The left foot of a 1.65 kg walking robot, which at times stands on it alone. It holds the ankle's roll servo, lying on its side.

Datum: the servo's shaft, which runs fore and aft, at mid-case. Sizes in mm.
- Case: 40.5 between front and rear faces, 20 high, reaching 10 inward and 30 outward.
- Front pilot holes: 12.5 and 27.5 outward, 7.5 above and below. Rear: 20 outward, 7 above and below; 27 outward, level.
- Collars 12 across on both faces.
- Underside of the foot: 13.5 below the shaft. Grip pads go beneath.
- The ankle pitch axis is 10.4 behind the datum. Support must reach at least 60 ahead of it and behind it.
- Support at least 45 outward and 24 inward; nothing beyond 33 inward, where the other foot is.
- The leg's bracket has edges 18 above the shaft and 11.5 to each side. It leans 25° outward and 45° inward.
- Its arms run down 5.5 ahead of the case's front face and 6.5 behind the rear one, and end round, 11.5 below the shaft. Between each arm and the case sits a disc 19.5 across, 1.5 from the front face and 2.5 from the rear.
- Torque 1.7 N m at stall; 1,500 a year.

I make sole and servo mount from one 1 mm sheet of 5052-H32, laser cut and bent, since 1,500 a year carry no press tool.

The sole is 82 by 137, centred under the pitch axis and 14 outward of the shaft. Through its pads it therefore supports 68.5 each way, 54 outward and 26 inward. Its corners are cut back at toe and heel.

Two tabs bend up out of one window and clasp the case with 0.1 of play on each side. The bracket, leaning outward, comes down to 11.45 above the shaft, so the front tab stops at 11; it takes four screws. Both tabs must come from a window 44.7 long. The rear one therefore ends 4.5 above the shaft and takes two screws. Together they use about 43. Cut-outs of radius 7 clear the collars. The tabs stand out 1.1 from the case, which leaves 0.4 to the front disc, and the sole's top lies 1 below the bracket's arms.

The window weakens the sole, so side rims up to 12 high stiffen the strips beside it. They dip to 5 at mid-length. Four 2.3 holes near the corners are spare.

CAD program (OpenSCAD, mm):

```openscad
// Left foot. Origin under the sole's middle, x outward, y to the back.

$fn = 96;

SHEET = 1;
BEND_R = 1;
BEND = SHEET + BEND_R;  // from the start of a square bend to the outer face beyond it
RELIEF_W = 1.2;
RELIEF_DEEP = RELIEF_W / 2;
CORNER_R = 1;
M2_HOLE = 2.3;
CASE_H = 40.5;
FACE = CASE_H / 2;
PCD = 14;
HORN_HOLES_AT = 20;
NEAR_PAIR = [[12.5, 7.5], [12.5, -7.5]];
FAR_PAIR = [[27.5, 7.5], [27.5, -7.5]];
HORN_SIDE = [[HORN_HOLES_AT, PCD / 2], [HORN_HOLES_AT, -PCD / 2], [HORN_HOLES_AT + PCD / 2, 0]];
IDLER_SIDE = concat(NEAR_PAIR, FAR_PAIR);
HORN_TOP = 6.5;
IDLER_TOP = 5.5;
YOKE_OFF = (HORN_TOP - IDLER_TOP) / 2;  // the middle of the leg's bracket lies so far behind mid-case
SEAT_PLAY = 0.1;  // a side, where a case goes between two bent arms; its screws draw them in
BOLT = PCD / 2 * sqrt(0.5);
ANKLE_SHIFT = 2 * BOLT;  // the leg's bracket is bolted so far ahead of the pitch axis
FOOT_W = 82;
FOOT_L = 137;
TOE_W = 40;
TOE_CUT = 10;
FOOT_OUT = 14;  // the sole's middle from the roll servo's
FOOT_BACK = ANKLE_SHIFT + YOKE_OFF;
FOOT_HOLES = [61, 118];
RIM_HIGH = 12;
RIM_LOW = 5;
RIM_STEPS = [12, 19, 48];
ANKLE_Z = 14.5;
PAD_T = 1;
WINDOW = [-12.2, 34];
TAB_FROM = -8.7;
TAB_STEP = 10;
TAB_TO = 30.5;
TAB_LOW = -4.5;
TAB_CLEAR = 8;
FRONT_TAB_TOP = 11;  // the edge of the leg's bracket stops on it 1.4 degrees past its outward lean
REAR_TAB_TOP = 4.5;  // both tabs come out of one window
REAR_TAB_HOLES = [HORN_SIDE[1], HORN_SIDE[2]];

half = FOOT_W / 2 - BEND;
rim_end = FOOT_L / 2 - TOE_CUT;
shaft = ANKLE_Z - PAD_T - BEND;
window_l = CASE_H + 2 * (BEND + SEAT_PLAY);
eps = 0.01;

// Section of a square bend that starts at the origin, with a flange longer than any needed.
module bend_section() {
    steps = $fn / 4;
    polygon(concat(
        [[-eps, 0]],
        [for (i = [0:steps]) let (a = -90 + 90 * i / steps) [BEND * cos(a), BEND + BEND * sin(a)]],
        [[BEND, BEND + CASE_H], [BEND_R, BEND + CASE_H]],
        [for (i = [0:steps]) let (a = -90 * i / steps) [BEND_R * cos(a), BEND + BEND_R * sin(a)]],
        [[-eps, SHEET]]
    ));
}

// A bend towards +y and its flange, cut to a 2D outline: x along the bend, y up from the bend's end.
// The outline reaches below the bend.
module fold() {
    intersection() {
        rotate([90, 0, 90])
            linear_extrude(FOOT_L, center = true)
                bend_section();
        translate([0, BEND + 1, BEND])
            rotate([90, 0, 0])
                linear_extrude(BEND + 2)
                    children();
    }
}

module holes(points, d = M2_HOLE) {
    for (p = points)
        translate(p)
            circle(d = d);
}

module sole() {
    difference() {
        polygon([
            [half, -rim_end], [half, rim_end], [TOE_W / 2, FOOT_L / 2], [-TOE_W / 2, FOOT_L / 2],
            [-half, rim_end], [-half, -rim_end], [-TOE_W / 2, -FOOT_L / 2], [TOE_W / 2, -FOOT_L / 2]
        ]);
        holes([for (x = [-1, 1], y = [-1, 1]) [x * FOOT_HOLES[0] / 2, y * FOOT_HOLES[1] / 2]]);
        translate([-FOOT_OUT, -FOOT_BACK]) {
            translate([WINDOW[0], -window_l / 2])
                square([WINDOW[1] - WINDOW[0], window_l]);
            for (span = [[WINDOW[0], TAB_FROM], [TAB_TO, WINDOW[1]]])
                translate([(span[0] + span[1]) / 2, 0])
                    offset(r = RELIEF_DEEP)
                        square([span[1] - span[0] - 2 * RELIEF_DEEP, window_l], center = true);
        }
    }
}

module tab(top, screws) {
    translate([0, -(FACE + SEAT_PLAY + BEND), 0])
        fold()
            difference() {
                union() {
                    translate([TAB_FROM, -BEND - 1])
                        square([TAB_TO - TAB_FROM, BEND + 1 + shaft + TAB_LOW]);
                    hull() {
                        translate([TAB_STEP, -BEND - 1])
                            square([TAB_TO - TAB_STEP, BEND + 1]);
                        for (x = [TAB_STEP + CORNER_R, TAB_TO - CORNER_R])
                            translate([x, shaft + top - CORNER_R])
                                circle(CORNER_R);
                    }
                }
                holes([[0, shaft]], 2 * (TAB_CLEAR - SHEET));
                holes([for (p = screws) [p[0], shaft + p[1]]]);
            }
}

module rim() {
    low = RIM_STEPS[0];
    rise = RIM_STEPS[1];
    fall = RIM_STEPS[2];
    crest = [
        [rim_end, -BEND - 1], [rim_end, 0], [fall, RIM_HIGH - BEND],
        [rise, RIM_HIGH - BEND], [low, RIM_LOW - BEND]
    ];
    translate([0, half, 0])
        fold()
            polygon(concat(crest, [for (i = [len(crest) - 1:-1:0]) [-crest[i][0], crest[i][1]]]));
}

union() {
    linear_extrude(SHEET)
        sole();
    translate([-FOOT_OUT, -FOOT_BACK, 0]) {
        tab(FRONT_TAB_TOP, IDLER_SIDE);
        mirror([0, 1, 0])
            tab(REAR_TAB_TOP, REAR_TAB_HOLES);
    }
    for (turn = [-90, 90])
        rotate(turn)
            rim();
}
```
